- Job: upright at each corner of the cabinet that carries a painting robot.
- Datum: floor. The post stands on a 10 mm pad whose top is at 95 mm, and carries a 12 mm top plate whose underside is at 458 mm and whose edges lie 6 mm inside the post's two outer sides.
- An M16 levelling stud comes up through the pad on the post's axis, 35 mm into the post. An M12 lifting thread opens above it, 6 mm off the axis each way.
- Rails 40 mm square butt against two adjacent faces, flush with the post's ends and outer sides.
- Between the rails, a 3 mm door frame meets one face and a panel of up to 4 mm the other.
- All neighbours are mild steel. The joints are permanent and airtight.
- Load: 4 kN along the post, with 800 N sideways at its top.
- Painted booth, IP54. 1,200 a year.

The post has to be hollow for the stud and the lifting bolt, flush with 40 mm rails, and weldable. That is square steel tube, sawn to 458 - 95 = 363 mm, with no further work.

I take 40 x 40 x 4 mm. The 32 mm inside clears the M16 stud by 8 mm all round, and the lifting bolt, whose far side lies 12 mm off the axis, by 4 mm.

Between the rails 283 mm stands free. Held at both ends, the post sees 800 N x 141 mm = 113 N m, which is 19 MPa on its 6,000 mm³. The 4 kN adds 7 MPa. Strength would allow a thinner wall, but 4 mm takes fillet welds on every side without burning through. The square foot bears flat on the pad.

The top needs a larger plate. One that ends 6 mm inside the outer sides misses both outer walls by 2 mm, as the wall is only 4 mm, and leaves the tube open there, which is not airtight. I therefore ask the plate's designer to let it end 3 mm inside those sides, with its corners rounded to 2 mm: it then laps the walls by 1 mm and leaves 3 mm for the weld. Until the plate is changed, the post's top does not fit it, and the two must not be welded together. The post stays a plain sawn tube.

CAD program (CadQuery, mm):

```python
"""Corner post, drawn lying along X about its own axis. Its foot is at X = 0, which stands 95 mm above the floor."""

import cadquery as cq

CABINET_FOOT = 85
CABINET_TOP = 458
TUBE = 40
TUBE_WALL = 4
PAD_T = 10
FRAME_Z = CABINET_FOOT + PAD_T

POST_LENGTH = CABINET_TOP - FRAME_Z
TUBE_CORNER = 4

bore = cq.Workplane("YZ").rect(TUBE - 2 * TUBE_WALL, TUBE - 2 * TUBE_WALL).extrude(POST_LENGTH)

result = (
    cq.Workplane("YZ")
    .rect(TUBE, TUBE)
    .extrude(POST_LENGTH)
    .edges("|X")
    .fillet(TUBE_CORNER)
    .cut(bore)
)
```
